- A skirt that closes the gap between a painting robot's turret and the carousel deck below it, so that overspray stays out of the waist bearing and the gear ring.
- Datum: the common upright axis and the deck's top face.
- Above: the turret's steel base plate, underside at 80 mm. Its nearest edge is 172 mm from the axis.
- Below: the deck, with a 330 mm opening. An oiled felt ring lies on it, 336 mm bore and 6 mm thick, and must wipe the skirt.
- Inside: a fixed bearing of 295 mm outside diameter, standing up to 15 mm.
- Motion: the turret swings ±120° and the deck turns endlessly. Only the felt's drag loads the skirt.
- Solvent and sticky paint mist.
- Quantity: 40 a year.

What matters is a round, smooth outside that felt can wipe. A strip of 3.04 mm S235 is cut, rolled to a hoop and butt-welded, with the seam dressed flush so it doesn't tear the felt. Turning this ring from solid would waste nearly all of the steel.

The outside diameter is 340 mm. It squeezes the 336 mm felt by 2 mm all round and stays 2 mm inside the base plate's nearest edge, to which it is welded. The bore of 334 mm clears the bearing by 19 mm.

The hoop is 77 mm high. It ends 3 mm above the deck, so the two can turn against each other without touching, yet it still dips 3 mm into the felt. The load is next to nothing; the thickness keeps the hoop round while it is welded.

The part in CadQuery (millimetres):

```python
"""Turret drum. z = 0 is its lower edge, 3 mm above the deck's top face."""

import cadquery as cq

T3 = 3.04
TURRET_DRUM = dict(d=340, high=77, t=T3)

d, high, t = TURRET_DRUM.values()

result = cq.Workplane("XY").circle(d / 2).circle(d / 2 - t).extrude(high)
```
